Inside a robot's pedestal, nine cables and hoses run from fixed plugs to a turning waist. Design the bracket that grips their standing end, so that neither twist nor pull reaches the plugs.

Take the midpoint between its two fixing screws as datum, on the floor plate's top face. The screws are M6, 150 apart across the run, and also hold the plug bracket, whose foot (230 wide, reaching from 12 behind the screws to 24 ahead) lies on top of yours. The floor plate ends 18 ahead of the screws; beyond is an opening.

The clamp is a bought split rubber grommet for a 90 mm hole in 6 mm plate. Its hole is upright, facing forward, centred 91 up, with the plate's front face 236 ahead.

Allow for a 200 N tug by a fitter in any direction. Dry, indoors. 120 a year.

The clamp hangs out over an opening, so the bracket is a cantilever with an upturned end. One piece of S235 sheet does it: laser cut, bent once and zinc plated. The grommet's groove asks for 6 mm plate, and 6.35 stock suits it.

The foot is 230 wide, to lie fully under the plug bracket. Ahead of it the plate tapers to 120, which leaves 15 mm on each side of the 90 hole. A downward tug of 200 N acts 141 mm from the start of that neck: 28 N m over 806 mm³ gives 35 MPa.

The upright is 160 high, so 24 mm closes the ring above the hole. The bend has a 9 mm inside radius. The two fixing holes are 6.6 for M6; the clamp's exact place doesn't matter, as the lines are flexible.

The model, in build123d:

```python
"""Clamp bracket. Holds the harness's standing end, so that neither twist nor pull reaches the plugs. Its foot lies under the plug bracket. Origin on the floor plate's top face, 24 ahead of the midpoint between the fixing screws; x points ahead, z up."""

from build123d import *

T6 = 6.35
T19 = 19.05
T25 = 25.4
CLEAR = {4: 4.5, 5: 5.5, 6: 6.6, 8: 9, 10: 11, 12: 13.5, 16: 17.5, 20: 22}
STAND_H = 450
FOOT_Z = STAND_H + T19
POST_Z = FOOT_Z + T25
SOCKET_X = -172
SOCKET_BRACKET = (230, 145, 36)
SOCKET_FEET = (24, 150)
CLAMP_X = 40
CLAMP_BRACKET = (120, 160)
CLAMP_LIP = 8
HARNESS_HOLE = 90
SLACK_LOOP = [(CLAMP_X + CLAMP_LIP, 0, 585), (150, 40, 600), (180, 140, 665), (90, 170, 760), (15, 70, 855), (0, 0, 1010)]  # the lines' path from this clamp up into the waist, in the robot's coordinates; only the first height is used here
COVER_BEND = 9
X, Y, Z = Vector(1, 0, 0), Vector(0, 1, 0), Vector(0, 0, 1)
DOWN = (Align.CENTER, Align.CENTER, Align.MAX)


def row(pitch, count):
    return [(k - (count - 1) / 2) * pitch for k in range(count)]


def at(origin, up=Z, along=None):
    """A place whose z axis is up, and whose x axis is along."""
    return Location(Plane(origin, x_dir=along or (Y if abs(Vector(up).X) > 0.9 else X), z_dir=up))


def bent_section(points, t, radius):
    """A sheet's section: points run along one face, the sheet lies on their left, radius is inside each bend."""
    points = [Vector(*p) for p in points]
    lefts = [Z.cross((b - a).normalized()) for a, b in zip(points, points[1:])]
    others = [p + (m + n) * (t / (1 + m.dot(n))) for p, m, n in zip(points, lefts[:1] + lefts, lefts + lefts[-1:])]
    with BuildSketch() as section:
        Polygon(*points, *others[::-1], align=None)
        for k in range(1, len(points) - 1):
            inner, outer = (others[k], points[k]) if lefts[k - 1].cross(lefts[k]).Z > 0 else (points[k], others[k])
            fillet(section.vertices().sort_by_distance(inner)[0], radius)
            fillet(section.vertices().sort_by_distance(outer)[0], radius + t)
    return section.sketch


def holes(points, d):
    """Through holes along z."""
    with Locations(*points):
        Hole(d / 2)


(width, _, foot), (neck, height), reach = SOCKET_BRACKET, CLAMP_BRACKET, CLAMP_X - SOCKET_X
half = [(-foot, width / 2), (0, width / 2), (reach / 3, neck / 2), (reach, neck / 2)]
with BuildPart() as bracket:
    extrude(Plane.XZ * bent_section([(-foot, 0), (reach, 0), (reach, height)], T6, COVER_BEND), amount=width / 2, both=True)
    with BuildSketch():
        Polygon(*[(x, -y) for x, y in half], *half[::-1], align=None)
    extrude(amount=height, mode=Mode.INTERSECT)
    holes([(-SOCKET_FEET[0], y) for y in row(SOCKET_FEET[1], 2)], CLEAR[6])
    with Locations(at((reach, 0, SLACK_LOOP[0][2] - POST_Z), X)):
        Cylinder(HARNESS_HOLE / 2, T6, align=DOWN, mode=Mode.SUBTRACT)

result = bracket.part
```
